A dredging crawler of up to 600 kg hangs from a four-leg sling, and each leg needs an eye on the hull.
- Shackle: 2 t, with a 16 mm pin, a 20 mm gap and eyes 34 mm across. The pin lies across the crawler, and the shackle must turn without touching the hull.
- Two eyes stand on a front deck that slopes 11 degrees, two on the upright rear wall. Both are painted 6 mm steel plate, and one part must serve all four places.
- Load: two eyes may carry everything, with a snatch factor of 2. That is 6 kN upward, with 3 kN along the pin at the same time.
- On the rear wall the upward pull runs parallel to the wall.
- Pond water, mud and knocks.
- 240 a year.

The rear wall sets the size, because there the lift bends the lug instead of stretching it. I cut it from 12 mm S355 plate by laser, which welds to the hull and leaves 8 mm of play in the shackle's gap.

The hole is 18 mm for the 16 mm pin. It sits 35 mm from the foot, so the shackle's eye, 17 mm in radius, clears the wall by 18 mm. A longer lug would only add bending.

The foot is 64 mm wide. The upward pull gives 6,000 x 35 / 8,192 = 26 MPa there, and the side pull across the thin way 3,000 x 35 / 1,536 = 68 MPa. Together that is 94 MPa, far below the 355 MPa yield. A round nose of 21 mm radius leaves 12 mm of steel around the hole, and straight tangents run from it to the foot.

CAD program (OpenSCAD, mm):

```openscad
// Sling lug. Takes the pin of a 2 t shackle

$fn = 96;
eps = 0.01;

LUG = 12;
eye = [0, 35];

// A lug: corners closed by tangents to a round nose.
module nosed(centre, radius, corners) {
    hull() {
        polygon(concat([centre], corners));
        translate(centre) circle(radius);
    }
}

// Plain holes, down from a plane.
module holes(points, diameter, depth) {
    for (p = points)
        translate([p[0], p[1], -depth - eps])
            cylinder(d = diameter, h = depth + 2 * eps);
}

rotate([90, 0, 90])
    difference() {
        linear_extrude(LUG, center = true)
            nosed(eye, 21, [[-32, 0], [32, 0]]);
        translate([0, 0, LUG / 2])
            holes([eye], 18, LUG);
    }
```
